- Two identical pistons face each other in an air cylinder and turn an upright pinion between them through 90°. This is one of them.
- Distances run along the bore from the pinion's axis.
- Bore: 63 mm. Its wall has openings out to 15 mm, and it widens from 60.8 mm. From 62 mm on there is a hollow 56 mm across and 15 mm deep.
- Pinion: 16 teeth, module 1.5, 20°, 24 mm wide, centred on the bore. The stroke is 12 × π / 2 = 18.85 mm.
- Rings: an O-ring 56 × 3.5 and a split guide ring 63 × 60 × 4.
- An acetal pad, 12 × 14 mm, slides on the bore behind the teeth. It has two 3 mm pegs, 8 mm apart.
- Air at 8 bar, from either side: 3,117 mm² × 0.8 = 2.5 kN.
- 4,000 a year.

Piston and rack are one A380 die casting, so no joint has to carry the 2.5 kN. The rim, ring grooves, teeth and peg holes are machined afterwards.

- **Place:** the inner face comes to 26 mm from the pinion's axis. The 15 mm rim then ends at 26 + 15 + 18.85 = 59.9 mm, before the bore widens.
- **Rack:** 49 mm long. It still reaches 4 mm past the pinion's axis at the outer end, and stays 3 mm off the opposite piston at the inner end.
- **Section:** a 24 mm toothed flange, a 5 mm web and a 14 mm shoe, which avoids a thick block.
- **Pad:** the teeth push the rack aside with 2.5 × tan 20° = 0.91 kN. Air that drives the piston inward also tilts the rack towards the pad, as the tooth force acts 12 mm off the piston's axis. The pad sits 42 mm from the guide ring and the teeth mesh up to 49 mm from it, so the pad carries up to (0.91 × 49 + 2.5 × 12) / 42 = 1.78 kN, or 10.6 MPa on 12 × 14 mm. Acetal yields at about 65 MPa.
- **Root:** the tooth force acts 12 mm off the piston's axis and bends the rack, so the front and sides of its toothed flange blend into the piston with a 6 mm radius. A 2 mm dimple behind thins the metal there. The flange's back, the web and the shoe would meet the piston in sharp corners, where a casting can crack, so they have a 1 mm radius; behind the shoe the rim leaves room for little more. The 6 mm radius fades to nothing at its ends, where the small one could not follow it, so it lands on a 1.5 mm step with the 1 mm radius round its foot. The step comes to 24.5 mm from the pinion's axis, well clear of the teeth, and lies beside the other piston's rack.

CAD program (build123d, mm):

```python
"""Piston. Its inner face is z = 0 and z points to the bore's outer end; with the piston fully in, the pinion's axis runs along y at z = -26."""

from math import pi, radians, tan
from build123d import *

def Holes(spots, way, d, depth, pitch=0, run_out=2.5):
    """Like holes; with a pitch they are tapped, and drilled run_out pitches deeper."""
    return spots, way, d, depth, pitch, run_out


LEFT = (-1, 0, 0)
STANDING = (Align.CENTER, Align.CENTER, Align.MIN)
CUT = Mode.SUBTRACT
DIE_DRAFT = 1.5
PRESSURE_ANGLE = 20
BORE_D = 63
MODULE = 1.5
PINION_TEETH = 16
PINION_W = 24
PINION_R = MODULE * PINION_TEETH / 2
PISTON_Y, PISTON_L, PISTON_PLAY, PISTON_WEB, PISTON_SPIGOT = 26, 15, 0.4, 5, (24.5, 27.5, 6)
PISTON_GROOVE = (8.4, 4.4, 3)
GUIDE_RING = (2, 4.15, 1.5)
RACK_L, RACK_BACK, RACK_DRAFT, RACK_WEB, SHOE = 49, 17.5, 0.8, 5, (24, 29, 14)
RACK_ROOT, ROOT_CORE = 6, (15, 6, 2)  # the rack's blend into its step, and the dimple that cores it from behind: place, radius, depth
RACK_STEP, STEP_ROOT = 1.5, 1  # the step's height, and the radius round the foot of step, web and shoe
RACK_GAPS = [-PISTON_Y - k * pi * MODULE for k in range(-2, 6)]
PAD_AT = -38
PAD_PEG = (3, 3, 8)
PAD_SEAT = SHOE[1] + PAD_AT * tan(radians(RACK_DRAFT))
PEG_HOLES = Holes([(PAD_SEAT + 0.1, 0, PAD_AT + s * PAD_PEG[2] / 2) for s in (-1, 1)], LEFT, PAD_PEG[0], PAD_PEG[1] + 0.6)


def outline(points):
    """A face through corners (u, v) or (u, v, radius)."""
    with BuildSketch() as face:
        Polygon(*[p[:2] for p in points], align=None)
        for u, v, radius in (p for p in points if len(p) == 3):
            fillet(face.vertices().sort_by_distance((u, v, 0))[0], radius)
    return face.sketch


def turn(points, axis=Axis.Z, mode=Mode.ADD):
    """Revolves corners (radius, height) about z or y."""
    revolve((Plane.XZ if axis == Axis.Z else Plane.XY) * outline(points), axis, mode=mode)


def pull(start, end, draft=0, mode=Mode.ADD):
    """Extrudes the last sketch from one height to another, narrowing by the draft."""
    solid = extrude(amount=abs(end - start), taper=draft, mode=Mode.PRIVATE)
    add(Pos(0, 0, start) * (solid if end > start else solid.mirror(Plane.XY)), mode=mode)


def drill(*sets):
    for spots, way, d, depth, pitch, run_out in sets:
        with Locations(*[Plane(p, z_dir=way).location for p in spots]):
            Cylinder(d / 2, depth, align=STANDING, mode=CUT)
            if pitch:
                Cylinder((d - pitch) / 2, depth + run_out * pitch, align=STANDING, mode=CUT)


def blend(piece, radius, where):
    """Rounds the edges that lie wholly where the test holds."""
    fillet([edge for edge in piece.edges() if all(where(edge @ t) for t in (0, 0.5, 1))], radius)


def near(a, b):
    return abs(a - b) < 0.01


def groove(r, start, width, depth):
    turn([(r - depth, start), (r + 1, start), (r + 1, start + width), (r - depth, start + width)], mode=CUT)


def rack_gap(module, pitch_at, side):
    """Corners (across, along) of a tooth gap whose floor lies to that side of the pitch line."""
    slope = tan(radians(PRESSURE_ANGLE))
    return [(pitch_at + side * depth, s * (pi * module / 4 - depth * slope)) for depth, s in ((1.25 * module, -1), (1.25 * module, 1), (-1.3 * module, 1), (-1.3 * module, -1))]


def piston_casting(stock=0):
    r, (inner, outer, rise) = (BORE_D - PISTON_PLAY) / 2 + stock, PISTON_SPIGOT
    tip, lean = PINION_R - MODULE - 0.15, tan(radians(DIE_DRAFT))
    side = [(tip, PINION_W / 2), (RACK_BACK, PINION_W / 2), (RACK_BACK, RACK_WEB / 2 + 1.5), (RACK_BACK + 1.5, RACK_WEB / 2), (SHOE[0] - 1.5, RACK_WEB / 2), (SHOE[0], RACK_WEB / 2 + 1.5), (SHOE[0], SHOE[2] / 2),
            (SHOE[1] - RACK_STEP * tan(radians(RACK_DRAFT)), SHOE[2] / 2)]  # the draft starts at the step, and still meets the pad's seat
    section = [(x, -y) for x, y in side] + side[::-1]
    with BuildPart() as piston:
        turn([(0, -RACK_STEP), (r + stock * PISTON_L * lean, -RACK_STEP), (r, PISTON_L), (outer, PISTON_L), (outer - rise * lean, PISTON_L + rise), (inner, PISTON_L + rise), (inner - 1, PISTON_WEB, 2), (0, PISTON_WEB)])
        with BuildSketch():
            add(outline(section))
        pull(-RACK_STEP, -RACK_L, RACK_DRAFT)
        blend(piston, RACK_ROOT, lambda p: near(p.Z, -RACK_STEP) and (near(p.X, tip) or near(abs(p.Y), PINION_W / 2)))
        with BuildSketch():  # all but the step, the web and the shoe goes down to the inner face
            Circle(BORE_D)
            add(outline(section), mode=CUT)
            with Locations((RACK_BACK, 0)):
                Rectangle(RACK_BACK - tip + RACK_ROOT + 1, PINION_W + 2 * (RACK_ROOT + 1), align=(Align.MAX, Align.CENTER), mode=CUT)
        pull(-RACK_STEP, 0, mode=CUT)
        blend(piston, STEP_ROOT, lambda p: near(p.Z, 0) and p.length < BORE_D / 2 - 1)
        with Locations((ROOT_CORE[0], 0, PISTON_WEB + ROOT_CORE[1] - ROOT_CORE[2])):
            Sphere(ROOT_CORE[1], mode=CUT)
    return piston.part


with BuildPart() as piston:
    add(piston_casting())
    groove(BORE_D / 2, *PISTON_GROOVE)
    groove(BORE_D / 2, *GUIDE_RING)
    with BuildSketch(Plane.XZ):
        with Locations(*[(0, z) for z in RACK_GAPS]):
            add(outline(rack_gap(MODULE, PINION_R, 1)))
    extrude(amount=PINION_W, both=True, mode=CUT)
    drill(PEG_HOLES)

result = piston.part
```
